One pole of a spraying drone's 68.4 V supply must be spread from the battery socket to four motor leads: 190 A in hover and 550 A for seconds, half to each end. Measured from the conductor's middle, the socket above has two M6 terminals at x = ±11 mm on the centre line; the leads' M5 ring lugs come from below at x = ±82, y = ±11 mm, and M4 studs of a circuit board's standoffs at x = ±34 mm, also from below. The other pole runs parallel, 56 mm away between centre lines, and at least 10 mm of air must stay between them; the bay is closed but can be damp, and 240 are needed a year.

The current leaves the middle in two halves, so each side carries 95 A in hover and 275 A at the peak. I choose a flat copper bar, 184 mm long, 20 mm wide and 6 mm thick. Outside the socket's terminals, its weakest section is at the M4 thread: (20 - 4) x 6 = 96 mm², which gives 1.0 A/mm² in hover and 2.9 A/mm² for seconds.

Each end widens to 42 mm, so that two lugs lie side by side on solid metal. Two such bars leave 56 - 42 = 14 mm between poles. The 6 mm thickness also holds the M5 and M4 threads, so no loose nuts are needed under a live bar. The socket's screws pass through 6.6 mm holes.

The outline is laser cut and the threads are made in a jig. Tumbling breaks the edges, and 8 µm of tin protects the contact faces from tarnish.

CAD program (FreeCAD, mm):

```python
"""Busbar."""

import FreeCAD as App
import Part
from FreeCAD import Vector


def grid(xs, ys):
    return [(x, y) for x in xs for y in ys]


def both(size):
    return (size, -size)


BUSBAR_T = 6
BUSBAR_W = 20
BUSBAR_HALF = 92
BUSBAR_HEAD = (22, 42)
BUSBAR_LUGS = grid(both(82), both(11))
BUSBAR_SCREWS_X = both(11)
PILLAR_X = 34


def mirrored(points):
    return [*points, *[(-x, y) for x, y in points[::-1]]]


def through(points, d, depth):
    return [Part.makeCylinder(d / 2, depth, Vector(x, y, 0)) for x, y in points]


def plate(points, t, r, bores):
    plan = Part.makePolygon([Vector(x, y, 0) for x, y in [*points, points[0]]])
    body = Part.Face(plan).extrude(Vector(0, 0, t))
    corners = [e for e in body.Edges if e.BoundBox.ZLength > t / 2]
    return body.makeFillet(r, corners).cut(bores)


BUSBAR_TAPS = through(BUSBAR_LUGS, 5, BUSBAR_T) + through(grid(both(PILLAR_X), (0,)), 4, BUSBAR_T)

half = [
    (BUSBAR_HALF - BUSBAR_HEAD[0], BUSBAR_W / 2),
    (BUSBAR_HALF - BUSBAR_HEAD[0], BUSBAR_HEAD[1] / 2),
    (BUSBAR_HALF, BUSBAR_HEAD[1] / 2),
]
holes = through(grid(BUSBAR_SCREWS_X, (0,)), 6.6, BUSBAR_T)

result = plate(mirrored(half + [(x, -y) for x, y in half[::-1]]), BUSBAR_T, 3, holes + BUSBAR_TAPS)
Part.show(result)
```
